One of two upright plates carrying a small belt conveyor; this one also takes the motor. Datum: knee roller axis, x along the belt, y up, in mm.

- Fixed axles, M4 screws: (−205, 0), (0, 0), (98, −28). Hold-down bar, M4: (−16, 21.6).
- Tension roller, M4: x −35, y adjustable from −52 to −36 and holding there.
- Drive roller: 6000 bearing (26 × 8), outer ring standing, at (−98, −46); the shaft passes through.
- Breaker shaft bush, 12 mm outside, 10 long: (9, 26).
- NEMA 23 motor on the inner face: (−254, −46), 38.1 pilot, 47.14 screw square, movable ±0.5.
- Outer face: bracket, M5, (37, −12.5) and (37, −37.5); guard, M4, (−176 ± 60, −46 ± 36).
- Base under y −89: M5 screws at x −210, −140 and 50, and an open 5.5 mm hole at x −35; sensor bar, M4, on y 36 at x −4.

Cells land from above: keep below y 16 from x −200 to −28. Belt load 160 N per roller. 40 a year.

One plate holds every axis in its place, so I mill it from 10 mm aluminium. That thickness takes the bush's full length, and leaves 1.8 mm behind the bearing seat, which is 8.2 mm deep so the standing ring can float by 0.2 mm.

The top edge runs at y 12 under the landing zone, 4 mm below the limit, and rises to y 36 only for the hold-down bar, breaker and sensor bar.

The tension roller has a slot with 16 mm of travel. An M4 jack screw rises into it through the plate's lower edge, so the belt can be tightened and tracked from below. The motor's pilot bore is 39.1 mm, which gives the ±0.5 mm for its toothed belt.

Three M5 threads in the lower edge hold the plate to its base. It is anodised, with the bearing and bush seats masked.

The part in build123d (millimetres):

```python
"""Front side plate."""

import math
from build123d import *

UP = (0, 0, 1)
DOWN = (0, 0, -1)
FRONT = (0, -1, 0)
BACK = (0, 1, 0)


def grid(dx, dy, x=0, y=0):
    """The corners of a rectangle about (x, y); a side of 0 gives a pair."""
    return [(x + i, y + j) for i in sorted({-dx / 2, dx / 2}) for j in sorted({-dy / 2, dy / 2})]


def around(centres, pattern):
    return [(cx + x, cy + y) for cx, cy in centres for x, y in pattern]


PITCH = {3: 0.5, 4: 0.7, 5: 0.8, 6: 1.0, 8: 1.25, 16: 2.0}
CLEAR = {3: 3.4, 4: 4.5, 5: 5.5, 6: 6.6, 8: 9.0}
SLIP, FLOAT = 0.01, 0.2  # play of the standing bearing ring in its seat, and its end float
STEPPER_SCREWS, STEPPER_PILOT = grid(47.14, 47.14), 38.1  # NEMA 23
SIDE_T = 10
TAIL, KNEE, NOSE, SNUB, DRIVE_ROLLER, BELT_MOTOR = (-205, 0), (0, 0), (98, -28), (-35, -45), (-98, -46), (-254, -46)
TAKE_UP = (-7, 9)
SIDE_TOP = 36
EDGE_EYE_AT = (-4, 40)
SIDE_BOTTOM = -89
SIDE_SCREW_X = (-210, -140, 50)
DRIVE_SEAT = 26 + SLIP
GUARD_AT = ((BELT_MOTOR[0] + DRIVE_ROLLER[0]) / 2, BELT_MOTOR[1])
GUARD_SCREWS = grid(120, 72)
MOTOR_TAKE_UP = 0.5  # the motor slides so far either way on its screws, and is clamped with 15 N in each strand of the toothed belt
BREAKER_AXIS = (9, 26)
BREAKER_LEVER = 28
BUSH_SEAT = 12
HOLD_DOWN_AT = (-16, 21.6)
BRACKET_SCREWS = grid(0, 25, BREAKER_AXIS[0] + BREAKER_LEVER, -25)


def at_z(pattern, z):
    return [(x, y, z) for x, y in pattern]


def moved(points, way, distance):
    return [tuple(Vector(p) + Vector(way) * distance) for p in points]


def facing(points, way):
    return [Plane(origin=p, z_dir=way).location for p in points]


def boss(points, way, d, length, mode=Mode.ADD):
    with Locations(*facing(points, way)):
        Cylinder(d / 2, length, align=(Align.CENTER, Align.CENTER, Align.MIN), mode=mode)


def drill(points, way, d, depth):
    boss(points, way, d, depth, Mode.SUBTRACT)


def sink(points, way, d, d_below, depth):
    with Locations(*facing(points, way)):
        Cone(d / 2, d_below / 2, depth, align=(Align.CENTER, Align.CENTER, Align.MIN), mode=Mode.SUBTRACT)


def seat_bore(points, way, d, depth):
    """A bore with a lead-in of 0.5 x 45 degrees."""
    drill(points, way, d, depth)
    sink(points, way, d + 1, d - 1, 1)


def tap(points, way, m, depth):
    """A blind thread; the tap drill goes three pitches deeper."""
    core, drilled = round(m - PITCH[m], 1), depth + 3 * PITCH[m]
    drill(points, way, m, depth)
    drill(points, way, core, drilled)
    sink(moved(points, way, drilled), way, core, 0, core / 2 * math.tan(math.radians(20)))


def conveyor_side(inner):
    """Lies flat, with its inner face at z = inner."""
    way = UP if inner == 0 else DOWN
    with BuildSketch() as outline:
        Polygon((-288, SIDE_BOTTOM), (62, SIDE_BOTTOM), (62, -44), (110, -44), (110, -18), (22, 7), (22, SIDE_TOP), (-26, SIDE_TOP), (-26, 12), (-225, 12), (-288, -12), align=None)
        fillet(outline.vertices(), 6)
        with Locations((SNUB[0], SNUB[1] + sum(TAKE_UP) / 2)):
            SlotCenterToCenter(TAKE_UP[1] - TAKE_UP[0], CLEAR[4], rotation=90, mode=Mode.SUBTRACT)
    extrude(outline.sketch, SIDE_T, dir=UP)
    drill(at_z([TAIL, KNEE, NOSE, HOLD_DOWN_AT], 0), UP, CLEAR[4], SIDE_T)
    drill(at_z([BREAKER_AXIS], 0), UP, BUSH_SEAT, SIDE_T)
    drill(at_z([DRIVE_ROLLER], 0), UP, 21, SIDE_T)
    seat_bore(at_z([DRIVE_ROLLER], inner), way, DRIVE_SEAT, 8 + FLOAT)
    tap([(x, SIDE_BOTTOM, SIDE_T / 2) for x in SIDE_SCREW_X], BACK, 5, 12)
    tap([(EDGE_EYE_AT[0], SIDE_TOP, SIDE_T / 2)], FRONT, 4, 9)
    jack = [(SNUB[0], SIDE_BOTTOM, SIDE_T / 2)]
    drill(jack, BACK, 4, SNUB[1] + TAKE_UP[0] - SIDE_BOTTOM)
    drill(jack, BACK, CLEAR[4], 19)


with BuildPart() as side:
    conveyor_side(0)
    seat_bore(at_z([BELT_MOTOR], 0), UP, STEPPER_PILOT + 2 * MOTOR_TAKE_UP, SIDE_T)
    drill(at_z(around([BELT_MOTOR], STEPPER_SCREWS), 0), UP, 4, SIDE_T)
    drill(at_z(BRACKET_SCREWS, 0), UP, 5, SIDE_T)
    drill(at_z(around([GUARD_AT], GUARD_SCREWS), 0), UP, 4, SIDE_T)

result = side.part
```
